At the elbow of a force-feedback arm, a block swings between two ball bearings that sit in a fork. This part is the hinge's axis. Positions are from the middle of the block.

- Block: bore 4.02 mm, end faces at ±5.5 mm.
- Bearings: 4 mm bore, from 5.5 to 9.5 mm on either side. Their inner rings must be clamped against the block's faces, with no clamp load through the balls.
- M3 nuts, 2.4 mm high, are available for both sides. The bearings are slid on from outside after this part is in place.
- Load: about 75 N on each bearing in use, 260 N in a shove, square to the axis at ±7.5 mm.
- Dry rooms; 800 a year.

Bearings that go on from outside rule out a head, so the pin is the same at both ends: a 4 mm middle and two M3 studs. It is made from cold-drawn 303 bar, with the journal ground.

The 4 mm part reaches ±8.3 mm. It thus carries each bearing past its middle at 7.5 mm, yet ends 1.2 mm inside the bearing's outer face. The nut therefore always meets the inner ring and never the pin's shoulder. A 0.2 mm chamfer leads the bearings on. But a 4 mm bearing's bore may be as small as 3.992 mm, so a journal of 4.00 mm could be 0.008 mm too thick for them to slide on. It is therefore ground to 3.982–3.990 mm, which leaves the tightest bearing 0.002 mm of play, and is drawn at the middle of these limits, 3.986 mm.

The overall length is 25.4 mm, so each stud stands 3.2 mm beyond the bearing and 0.8 mm beyond its nut.

In a shove, 260 N acts 2 mm outside the block's face: 520 N mm on 6.2 mm³ is 84 MPa, which 303 carries without hardening.

The part in CadQuery (millimetres):

```python
"""Hinge pin."""

import cadquery as cq

HINGE_BEARING_W = 4
LEAD, SMALL_LEAD = 0.3, 0.2  # chamfers at the studs' tips, and at the ends of the 4 mm part
PIN_D = 3
HINGE_PIN_D = 3.986  # ground to 3.982-3.990, so that a bearing with the smallest bore, 3.992, still slides on
STUD_OUT = 3.2
STUD_IN = 1.2
BLOCK_T = 9
BLOCK_BOSS = 1
BLOCK_FACE = BLOCK_T / 2 + BLOCK_BOSS
HINGE_FACE = BLOCK_FACE + HINGE_BEARING_W  # the bearings sit in the clevis's cheeks, with their ball rows 15 apart
HINGE_PIN_L = 2 * HINGE_FACE + 2 * STUD_OUT


def half_section(points):
    """A turned piece's half section from (diameter, z) corners."""
    return cq.Workplane("XZ").polyline([(d / 2, z) for d, z in points]).close()


def pin_outline(length):
    """A ground pin with M3 at both ends."""
    shoulder = length / 2 - STUD_OUT - STUD_IN
    end = [(HINGE_PIN_D, shoulder - SMALL_LEAD), (HINGE_PIN_D - 2 * SMALL_LEAD, shoulder), (PIN_D, shoulder), (PIN_D, length / 2 - LEAD), (PIN_D - 2 * LEAD, length / 2)]
    return [(d, -z) for d, z in end[::-1]] + end


length = HINGE_PIN_L

result = half_section([(0, -length / 2), *pin_outline(length), (0, length / 2)]).revolve(360, (0, 0, 0), (0, 1, 0))
```
